A drone stands on four tubular legs that splay 15° from the vertical. This part joins a leg to the frame plate above it. The datum is the point where the leg's axis meets the plate's underside.

- Plate: 3 mm thick, level, with three 5.5 mm holes on a 20 mm circle round the datum, one of them straight outboard. M5 screws reach 9 mm below it.
- Leg: carbon-epoxy tube, 30 mm outside, ending 18 mm down the axis, with a 4.5 mm cross hole at 44 mm. A clear coat, and epoxy on its cut ends and in its holes, keep the fibres off aluminium.
- Load: a hard landing pushes the foot up with 280 N, 168 mm outboard of the datum.
- The leg must come off for replacement.
- Rain and detergent spray.
- Quantity: 480 a year.

The landing makes 280 × 0.168 = 47 N·m at the plate. With the outboard edge as the fulcrum, the most loaded M5 screw pulls about 1 kN, or 70 MPa.

The part is a round cup, so it is turned, from 6061-T6 bar of 34 mm, and anodised. Its top is then cut at 15°, which gives the leg its splay with a level plate and straight screws.

The floor is 18 mm thick on the axis. The threads need this: they enter square to the slanted face, and the lowest hole still ends more than 2 mm above the leg.

The bore is 30.1 mm and holds the leg over 44 mm. Where it ends, the 1.95 mm wall sees 47,000/1,490 = 32 MPa. A 4.5 mm cross hole takes one bolt through socket and leg, so a broken leg is changed without touching the frame.

The part in build123d (millimetres):

```python
"""Leg socket. The origin is the datum; Z points up the leg's axis, 15° off the vertical, and X to the outboard side."""

import math
from typing import NamedTuple
from build123d import *

GLUE_GAP = 0.1
LEAD_IN = 0.5
LEG_D = 30
LEG_SPLAY = 15
SOCKET_D, SOCKET_FLOOR, SOCKET_L, SOCKET_SCREW_R, SOCKET_BOLT_Z = 34, 18, 62, 10, -44
G14 = 13.16
G14_PITCH = 1.337
G18 = 9.73
G18_PITCH = 0.907
GUARD_THREAD = 14
PITCH = {3: 0.5, 4: 0.7, 5: 0.8, 6: 1, GUARD_THREAD: 1.5, G18: G18_PITCH, G14: G14_PITCH}
CLEAR = {3: 3.4, 4: 4.5, 5: 5.5, 6: 6.6}
Y = Vector(0, 1, 0)


class Drilling(NamedTuple):
    """A hole from its mouth along way. With thread, d is the thread's diameter and depth the tap drill's; lead is the chamfer at its mouth."""

    at: tuple
    way: Vector
    d: float
    depth: float
    through: bool = True
    thread: float = 0
    reamed: bool = False
    lead: float = 0

    @property
    def core(self):
        return round((self.d - PITCH[self.d]) * 10 + 0.01) / 10 if self.thread else self.d


def tapped(at, way, d, length, through=False):
    return Drilling(at, way, d, length if through else round(length + 3 * PITCH[d], 1), through, length)


def rod(at, way, d, length):
    return Solid.make_cylinder(d / 2, length, Plane(at, z_dir=way))


def lead_in(at, way, d, lead=LEAD_IN):
    """The cone that a chamfer takes from a bore's mouth."""
    return Solid.make_cone(d / 2 + lead, d / 2 - lead, 2 * lead, Plane(at, z_dir=way))


def drill(holes):
    """Cuts the holes into the part that is being built."""
    add([rod(h.at, h.way, h.core, h.depth) for h in holes], mode=Mode.SUBTRACT)
    if threads := [rod(h.at, h.way, h.d, h.thread) for h in holes if h.thread]:
        add(threads, mode=Mode.SUBTRACT)
    if mouths := [lead_in(h.at, h.way, h.d, h.lead) for h in holes if h.lead]:
        add(mouths, mode=Mode.SUBTRACT)


def polar(r, angle):
    return r * math.cos(math.radians(angle)), r * math.sin(math.radians(angle))


def ring_of(r, count, start=0):
    return [polar(r, start + 360 * k / count) for k in range(count)]


def outline(corners, plane=Plane.XY):
    """A face through corners (u, v) or (u, v, radius)."""
    points, arcs = [Vector(c[0], c[1]) for c in corners], []
    for k, (p, corner) in enumerate(zip(points, corners)):
        back, on = (points[k - 1] - p).normalized(), (points[(k + 1) % len(points)] - p).normalized()
        r, half = (corner[2] if len(corner) > 2 else 0), math.radians(back.get_angle(on)) / 2
        middle = p + (back + on).normalized() * (r / math.sin(half) - r) if r else p
        arcs.append((p + back * (r / math.tan(half)), middle, p + on * (r / math.tan(half))))
    edges = []
    for (a, m, b), following in zip(arcs, arcs[1:] + arcs[:1]):
        if (a - b).length > 1e-6:
            edges.append(Edge.make_three_point_arc(a, m, b))
        if (following[0] - b).length > 1e-6:
            edges.append(Edge.make_line(b, following[0]))
    face = Face(Wire(edges))
    return plane * (face if face.normal_at().Z > 0 else -face)


def turned(profile):
    """A piece turned about Z from its (r, z) outline."""
    with BuildPart() as piece:
        revolve(outline(profile, Plane.XZ), Axis.Z)
    return piece.part


SOCKET_FACE = Rot(0, LEG_SPLAY, 0)
SOCKET_HOLES = [tapped(tuple((SOCKET_FACE * Pos(*xy, 0)).position), -SOCKET_FACE.z_axis.direction, 5, 10.5) for xy in ring_of(SOCKET_SCREW_R, 3)]
SOCKET_BOLT_HOLE = Drilling((0, SOCKET_D / 2, SOCKET_BOLT_Z), -Y, CLEAR[4], SOCKET_D)
SOCKET_TOP = 6
SOCKET_PROFILE = [(SOCKET_D / 2 - 0.5, -SOCKET_L), (SOCKET_D / 2, 0.5 - SOCKET_L), (SOCKET_D / 2, SOCKET_TOP)]
SOCKET_BORE = [((LEG_D + GLUE_GAP) / 2 + 0.5, -SOCKET_L), ((LEG_D + GLUE_GAP) / 2, 0.5 - SOCKET_L), ((LEG_D + GLUE_GAP) / 2, -SOCKET_FLOOR)]

with BuildPart() as socket:
    add(turned([*SOCKET_PROFILE, (0, SOCKET_TOP), (0, -SOCKET_FLOOR), *SOCKET_BORE[::-1]]))
    split(bisect_by=Plane(SOCKET_FACE), keep=Keep.BOTTOM)
    drill([*SOCKET_HOLES, SOCKET_BOLT_HOLE])

result = socket.part
```
